- Frames the touch screen of a desktop robot. It is the glossy black piece that a buyer sees first.
- Datum: depths forward of the neck axis, heights above the table, mm.
- Glass: 120.8 wide, heights 117.1 to 192.7, bowed sides, 1.1 thick, back at 43.8. It has a 3.2 hole in front of the camera and a 1.6 one in front of each microphone. The display on its back is 104.7 × 60.5 × 2.2, centred at height 153.5. Nothing may press on the display.
- Face shell: pocket 135.9 wide, heights 110.2 to 204.7, with a 2 thick ledge, front at 38.5. The ledge's window is 122.8 × 72.4, centred at 158.7.
- Frame behind the ledge, front at 36.5: 2.2 screws 57.5 to each side at heights 137 and 175.
- Camera: 7 square, front at 42, lens 4.6 wide, height 187.6. Microphone ducts: 27 to each side of it, 1.6 bore.
- Loads: 2 N taps; a fall onto the face; a 0.8 m drop in the carton.
- 10,000 a year.

A fall onto the face should not land on the glass. So the rim stands over 2 mm proud of it at the cheeks, and about 13.5 mm at the brow, which also shades the picture.

I mould it in black polycarbonate, which is tough and takes the gloss of a polished cavity, so no paint is needed. A brow some 20 mm deep would sink if solid, so the rim is hollow from behind, with walls of about 2 to 3 mm.

The glass lies on a floor 1.8 mm thick and is held by adhesive film along its edges. Taps pass through that border, and the display hangs free in an opening 0.3 mm larger all round. At the two lower corners this opening leaves only about 0.2 mm of floor under the glass, too little to glue, so the film stops short of them.

Four bosses reach back through the ledge's window to the frame. Their screws pull rim and frame together on the ledge, so no fastener shows in front. The bosses end 0.1 mm short of the back of the 2 mm ledge, so that the frame meets the ledge first. Bosses flush with it would stop the frame too soon on a ledge moulded slightly thin: one of 1.95 mm would be left 0.05 mm loose. The camera gets a 4.8 mm hole and each microphone a 1.6 mm one. The rim is 135.6 mm wide, 0.15 mm clear of its pocket all round.

CAD program (build123d, mm):

```python
"""Face rim. The origin is on the neck axis at table height; z is up and forward is -y, so a depth of 38.5 is y = -38.5."""

import math
from bisect import bisect
from itertools import accumulate
from build123d import *

Y = Vector(0, 1, 0)
SIDES = (1, -1)
DRAFT = 0.6
WALL = 2
BOSS = 4.4
PILOT = 1.7


def corners(a, b, middle=0):
    return [(i * a, middle + j * b) for i in SIDES for j in SIDES]


RIM_OUTLINE = (67.8, 110.3, 204.5, 166.5, (3.75, 3.75))
GLASS_OUTLINE = (60.6, 116.9, 192.9, 166.5, (3.5, 4))
RIM_BACK = -38.5
GLASS_BACK = -43.8
BROW_START = 176
RIM_ROWS = [(0, RIM_BACK, RIM_BACK), (0.01, -40.3, -47), (0.02, -42.8, -56), (0.15, -46.3, -58.8), (0.45, -48, -58.5), (0.8, -47.5, -52.5), (0.98, -45.5, -46.5), (1, GLASS_BACK, GLASS_BACK)]
RIM_FLOOR = -42
RIM_ROOM = [(0, -37.5, -37.5), (0.02, -40, -46), (0.05, -42.3, -53.5), (0.2, -44.4, -56), (0.45, -45.5, -55.5), (0.75, -45, -50), (0.95, -43.3, -45), (1, RIM_FLOOR, RIM_FLOOR)]
SENSOR_Z, MIC_X = 187.6, 27
DISPLAY, DISPLAY_CORNER, DISPLAY_Z = (104.7, 60.5, 2.2), 7, 153.5  # 4.3 inch module
FRAME_Y = RIM_BACK + WALL
BOSS_END = FRAME_Y - 0.1  # short of the frame, so that the screws clamp the ledge
FRAME_SCREWS = corners(57.5, 19, 156)


def oval(half, low, high, widest, full, count=40):
    """Points round a full oval; fullness (above, below) is 2 for an ellipse and 6 for nearly a square."""
    points = []
    for k in range(count):
        c, s = math.cos(turn := 2 * math.pi * (k + 0.5) / count - math.pi / 2), math.sin(turn)
        n, rise = (full[0], high - widest) if s > 0 else (full[1], widest - low)
        r = (abs(c) ** n + abs(s) ** n) ** (-1 / n)
        points.append((half * r * c, widest + rise * r * s))
    return points


def guided(rows, t):
    """The row at t, 0 to 1, on the cubic B-spline that the rows guide."""
    spans = len(rows) - 3
    knots, k = [0] * 3 + list(range(spans + 1)) + [spans] * 3, min(int(t * spans), spans - 1)
    near = list(rows[k:k + 4])
    for level in (1, 2, 3):
        for j in range(3, level - 1, -1):
            share = (t * spans - knots[k + j]) / (knots[k + j + 4 - level] - knots[k + j])
            near[j] = [a + share * (b - a) for a, b in zip(near[j - 1], near[j])]
    return near[3]


def smooth(rows, count=24, fine=600):
    """Rows at even steps along that curve; a loft through uneven ones bulges."""
    path = [guided(rows, k / fine) for k in range(fine + 1)]
    run = [0, *accumulate(math.dist(a, b) for a, b in zip(path, path[1:]))]
    spots = [(min(bisect(run, s := run[-1] * k / count), fine) - 1, s) for k in range(count + 1)]
    return [guided(rows, min((i + (s - run[i]) / (run[i + 1] - run[i])) / fine, 1)) for i, s in spots]


def ring(points):
    return Wire([Edge.make_spline([Vector(p) for p in points], periodic=True, parameters=list(range(len(points) + 1)))])


def rim_loft(rows, wall=0):
    """The dished rim, whose brow stands further out than its cheeks."""
    edges = [(Vector(a), Vector(b)) for a, b in zip(oval(*RIM_OUTLINE), oval(*GLASS_OUTLINE))]
    rings = []
    for share, cheek, brow in smooth([(10 * share, *depths) for share, *depths in rows], 32):
        points = []
        for outer, inner in edges:
            width = (inner - outer).length
            spot = outer + (inner - outer) * ((wall + share / 10 * (width - 2 * wall)) / width)
            rise = max((outer.Y - BROW_START) / (RIM_OUTLINE[2] - BROW_START), 0) ** 1.8
            points.append((spot.X, cheek + (brow - cheek) * rise, spot.Y))
        rings.append(ring(points))
    return Solid.make_loft(rings)


def slope(length, draft=DRAFT):
    return length * math.tan(math.radians(draft))


def peg(at, way, d, length, draft=0.0):
    """A boss or a core pin of diameter d at its start; it narrows by the draft, or widens if that is negative."""
    plane = Plane(Vector(at), z_dir=way)
    return Solid.make_cone(d / 2, d / 2 - slope(length, draft), length, plane) if draft else Solid.make_cylinder(d / 2, length, plane)


def pilot(at, way, d, length):
    """A cored hole in which a screw forms its thread."""
    return peg(at, way, d + 0.06, length, 0.53)


def front(y):
    """The plane at depth y that faces the viewer; sketches on it read x and z."""
    return Plane.XZ.offset(-y)


def display_pocket():
    w, h, _ = DISPLAY
    with BuildPart() as pocket:
        with BuildSketch(front(RIM_BACK)), Locations((0, DISPLAY_Z)):
            RectangleRounded(w + 0.6, h + 0.6, DISPLAY_CORNER + 0.3)
        extrude(amount=RIM_BACK - GLASS_BACK + 0.2)
    return pocket.part.solid()


with BuildPart() as rim:
    add(rim_loft(RIM_ROWS))
    add(rim_loft(RIM_ROOM, 1.8), mode=Mode.SUBTRACT)
    add([peg((x, BOSS_END, z), -Y, BOSS, BOSS_END - RIM_FLOOR + 0.5, -1) for x, z in FRAME_SCREWS])
    ports = [peg((x, RIM_FLOOR + 0.5, SENSOR_Z), -Y, d, 2.5) for x, d in ((0, 4.8), (MIC_X, 1.6), (-MIC_X, 1.6))]
    add(ports + [display_pocket()] + [pilot((x, FRAME_Y, z), -Y, PILOT, 5.6) for x, z in FRAME_SCREWS], mode=Mode.SUBTRACT)

result = rim.part
```
